This nut holds a boat's propeller on its stud and is the last thing in the flow behind the hub. Crews undo it on the shore with a flat driver, 1.2 x 6.5 mm.

From the nut's bearing face, the M4 stud reaches 5 mm aft and has a narrow slot of its own in its end; the driver must not touch it. The nut bears on a washer 8 mm across with a 4.3 mm hole. The hub ahead is 15 mm across.

A tongue elsewhere carries the torque, so the nut only clamps, at 0.7 N m, and holds up to 115 N when the propeller runs astern. Low-strength threadlocker on the stud keeps it from working loose. Weed and sandy salt water pass over it. 150 a year.

A hexagon would offer corners to weed, so the nut is a plain round, 7 mm across, inside the washer's edge. It is turned and tapped from 316 bar, which stands the salt water.

A slot 1.2 mm wide and 2 mm deep crosses the rear end for the driver. The nut is 7.5 mm long, so the slot's floor lies 5.5 mm from the bearing face, 0.5 mm beyond the stud's end. The driver therefore turns the nut and not the stud.

All 5 mm of stud thread engage, about seven turns. Tightening to 0.7 N m clamps with roughly 875 N. The ring that bears on the washer has about 24 mm², so it carries about 36 MPa. The slotted end has a 0.4 mm chamfer.

The model, in build123d:

```python
"""Propeller nut. The origin is in the slotted rear end; z points forward, to the bearing face at 7.5."""

from build123d import *

LEAD_IN = 0.4
M4 = 4
PROP_NUT_D, PROP_NUT_L = 7, 7.5
NUT_SLOT_W = 1.2
NUT_SLOT_DEPTH = 2
ON_FLOOR = (Align.CENTER, Align.CENTER, Align.MIN)


def rim(part, d, z):
    """The circular edges of diameter d at height z."""
    return part.edges().filter_by(GeomType.CIRCLE).filter_by(lambda e: abs(2 * e.radius - d) < 0.001 and abs(e.arc_center.Z - z) < 0.001)


with BuildPart() as nut:
    Cylinder(PROP_NUT_D / 2, PROP_NUT_L, align=ON_FLOOR)
    chamfer(rim(nut, PROP_NUT_D, 0), LEAD_IN)
    Hole(M4 / 2)
    Box(2 * PROP_NUT_D, NUT_SLOT_W, NUT_SLOT_DEPTH, align=ON_FLOOR, mode=Mode.SUBTRACT)

result = nut.part
```
